- Flared side of a lift-off frame that deepens a model cart's box.
- Datum: middle of the lower outer edge. The board leans outward at 16°; heights are measured up its slope unless stated.
- It stands on a level wall edge 6 thick and 182 long, with outer faces meeting at the datum.
- End boards: 6 thick, leaning outward at 20°, outer faces at ±85 at the lower edge, tops 37.8 above it vertically. They are glued in end-on, then held by 1 × 15 round-head nails at ±92.6, height 28.
- Stakes: 7 wide, glued to the outer face at ±54, up to height 37. Panel pins 1 × 12 enter them from inside at heights 16 and 26.
- Handled by its top edge when the frame is lifted, about 0.12 kg.
- Indoors, painted; 120 a year.

Six-millimetre beech with the grain lengthwise, sawn from strip whose lower edge is bevelled at 16°, so that the leaning board stands level. It is 38 high, which brings its inner top edge just above the end boards. The inner corner at the seam is broken by 1 mm.

End grain needs more than a butt joint, so the router cuts a housing for each end board. It is 2.7 deep at the lower edge, leaving 3.3, and tapers at 4° to nothing at the top, where a groove would show.

The board grows from 184 long at the foot to 218 at the top, with a hollow of 60 mm radius under each nose. That leaves about 14 mm of wood between the nails and the board's end, against splitting. All nail and pin holes are 0.8 pilots for the 1 mm shanks, drilled on the router in the same set-up.

The model, in CadQuery:

```python
"""Upper side."""

from math import atan2, cos, degrees, hypot, radians, sin, tan
import cadquery as cq

board = 6
flare, rake = 16, 20  # lean of the upper sides and of all end boards
lower_height = 42
upper_width = 38
upper_foot, upper_top, upper_nose, upper_cove = 92, 109, 8, 60
end_x = 85  # outer face of the end boards, at the seam
seam_break = 1
housing_play = 0.3
housing_runout = 4  # the upper housings diminish at this angle, to nothing at the top edge
stake_x = 54
nail_z = 28
nail_length = 15
nail_pilot = 0.8
end_pilot_from = 5
pin_zs = (16, 26)
tan_flare, tan_rake = tan(radians(flare)), tan(radians(rake))
end_run = board / cos(radians(rake))  # an end board's thickness, on the level
upper_housing_depth = upper_width * tan(radians(housing_runout))  # at the lower edge
housing_skew = sin(radians(flare)) * tan_rake  # of a raked end to a flared side
upper_housing = (end_x - end_run / 2 + (board - upper_housing_depth / 2) * housing_skew, degrees(atan2(tan_rake, hypot(1, tan_flare))),
                 board + housing_play + upper_housing_depth * housing_skew)
nail_bite_z = (end_pilot_from + nail_length) / 2 * sin(radians(flare)) + nail_z * cos(radians(flare))  # halfway along its hold in the end board
nail_x = round(end_x - end_run / 2 + nail_bite_z * tan_rake, 1)
nail_spots = [(-nail_x, nail_z), (nail_x, nail_z)]
pin_spots = [(x, z) for x in (-stake_x, stake_x) for z in pin_zs]


def side_outline(foot, top, height, nose, cove):
    """A side board's face: longer at the top, with a hollow cut under a straight nose at each end."""
    return (
        cq.Workplane("XZ")
        .moveTo(-foot, -board)
        .lineTo(foot, -board)
        .lineTo(foot, 0)
        .radiusArc((top, height - nose), cove)
        .lineTo(top, height)
        .lineTo(-top, height)
        .lineTo(-top, height - nose)
        .radiusArc((-foot, 0), cove)
        .close()
    )


def housings(x, lean, width):
    """The two grooves across a side board that take the end boards."""
    groove = (
        cq.Workplane("XZ")
        .transformed(offset=(x, 0, 0), rotate=(0, 0, -lean))
        .rect(width, 3 * lower_height)
        .extrude(-board)
    )
    # the floor slopes out to the face at the top edge
    return (
        cq.Workplane("YZ")
        .polyline([(board, upper_width), (board - 2 * upper_housing_depth, -upper_width), (board, -upper_width)])
        .close()
        .extrude(upper_top, both=True)
        .intersect(groove)
        .mirror("YZ", union=True)
    )


def upper_side_section():
    """Its lower edge is bevelled to stand level, and broken inside, along the seam."""
    return [(0, 0), (board - seam_break, -(board - seam_break) * tan_flare), (board, seam_break - board * tan_flare), (board, upper_width), (0, upper_width)]


result = (
    cq.Workplane("YZ")
    .polyline(upper_side_section())
    .close()
    .extrude(upper_top, both=True)
    .intersect(side_outline(upper_foot, upper_top, upper_width, upper_nose, upper_cove).extrude(-board))
    .cut(housings(*upper_housing))
    .copyWorkplane(cq.Workplane("XZ"))
    .pushPoints(nail_spots + pin_spots)
    .circle(nail_pilot / 2)
    .cutThruAll()
)
```
